The wheels of a throwable robot have thick soft tyres, moulded directly on to a hub. Distances are from the axle's collar face, outboard positive.

- Axle: hexagon 15 mm across flats, from 0 to 8.9 mm; collar 20 mm across. A cap 18.2 mm across clamps the hub from outside.
- Tyre: inside diameter 62 mm, from −17.3 to 7.2 mm; its tread's middle is at −5.8 mm. It must not creep off sideways.
- A soft dome rests on the outer end of the tyre's seat.
- A fixed bearing boss stands inside the wheel: 15.6 mm radius from −0.4 mm inward, 17.2 mm from −7.3 mm inward.
- Landings: 5.8 kN radially at the tread's middle, or 4.4 kN at 45° inward on the tread's edge, at 10.7 mm and 49 mm radius. Torque 2 N m.
- Mud and water. As light as possible.
- 800 a year.

A flat disc at the axle's hexagon would leave the rim hanging far inboard, where the tyre pushes. The web is therefore a cone. It starts at the hexagon and meets the rim close under the tread's middle, and the hollow behind it clears the bearing boss.

The web is about 1.9 mm thick near the rim and thickens toward the axle. A 2 mm fillet fills the sharp valley between web and rim. The rim itself is 1.7 mm thick. Stress on landing is estimated at about 300 MPa, still to be tested, which calls for 7075-T6 with its 500 MPa.

The hub is turned from bar, broached for the hexagon with 0.08 mm of play, and milled in the valley. A bead 1.2 mm high at the rim's inner end stops the tyre from being pushed inboard, and the rim is knurled to grip it.

The hexagonal hole is 9.2 mm long, 0.3 mm more than the axle's end, so the cap clamps the hub against the collar.

CAD program (FreeCAD, mm):

```python
"""Wheel hub. z runs outboard along the axle from the middle of the robot; the axle's collar face lies at z = 68.3."""

import math
import FreeCAD as App
import Part
from FreeCAD import Vector

COLLAR_END = 68.3
AXLE_END = 77.2
HEX_AF = 15
HEX_PLAY = 0.08
HEX_LEAD_IN = 0.8
HUB_R, RIM_IN, RIM_OUT, RIM_T, RIM_BEAD_H, RIM_BEAD_W = 31, 51, 75.5, 1.7, 1.2, 1.5  # the rim is knurled, and its bead holds the tyre sideways
HUB_FACE_R, HUB_BACK_R, WEB_FOOT, WEB_FILLET = 11.5, 16, 58, 2  # a conical web meets the rim under the middle of the tread
CAP_X = AXLE_END + 0.3  # the hub's face


def hexagon(across):
    radius = across / 2 / math.cos(math.radians(30))
    corners = [Vector(radius * math.cos(math.radians(a)), radius * math.sin(math.radians(a)), 0) for a in range(0, 360, 60)]
    return Part.Face(Part.makePolygon(corners + corners[:1]))


def hub_inside():
    """From the rim's inner end to the face that bears on the axle's collar."""
    rim = HUB_R - RIM_T
    return [
        Vector(rim, 0, RIM_IN),
        Vector(rim, 0, WEB_FOOT),
        Vector(HUB_BACK_R, 0, COLLAR_END),
        Vector(HEX_AF / 2 + HEX_LEAD_IN, 0, COLLAR_END),
        Vector(HEX_AF / 2, 0, COLLAR_END + HEX_LEAD_IN),
    ]


def hub_outside():
    """From the rim's outer end to its bead."""
    return [
        Vector(HUB_R, 0, RIM_OUT),
        Vector(HUB_R, 0, RIM_IN + RIM_BEAD_W),
        Vector(HUB_R + RIM_BEAD_H, 0, RIM_IN + RIM_BEAD_W),
        Vector(HUB_R + RIM_BEAD_H, 0, RIM_IN),
    ]


rim = HUB_R - RIM_T
valley = Vector(rim, 0, CAP_X - (rim - HUB_FACE_R))  # the web's outer face falls at 45 degrees

# the fillet in the valley, from the web to the rim
centre = valley + Vector(-WEB_FILLET, 0, WEB_FILLET / math.tan(math.radians(22.5)))
web_end, middle, rim_end = [
    centre + Vector(WEB_FILLET * math.cos(math.radians(a)), 0, WEB_FILLET * math.sin(math.radians(a)))
    for a in (-135, -67.5, 0)
]

outline = Part.makePolygon(
    [rim_end, Vector(rim, 0, RIM_OUT)]
    + hub_outside()
    + hub_inside()
    + [Vector(HEX_AF / 2, 0, CAP_X), Vector(HUB_FACE_R, 0, CAP_X), web_end]
)
section = Part.Face(Part.Wire(outline.Edges + [Part.Arc(web_end, middle, rim_end).toShape()]))
hub = section.revolve(Vector(0, 0, 0), Vector(0, 0, 1), 360)

bore = hexagon(HEX_AF + HEX_PLAY).extrude(Vector(0, 0, CAP_X - COLLAR_END))
bore.translate(Vector(0, 0, COLLAR_END))
hub = hub.cut(bore)

result = hub
Part.show(result)
```
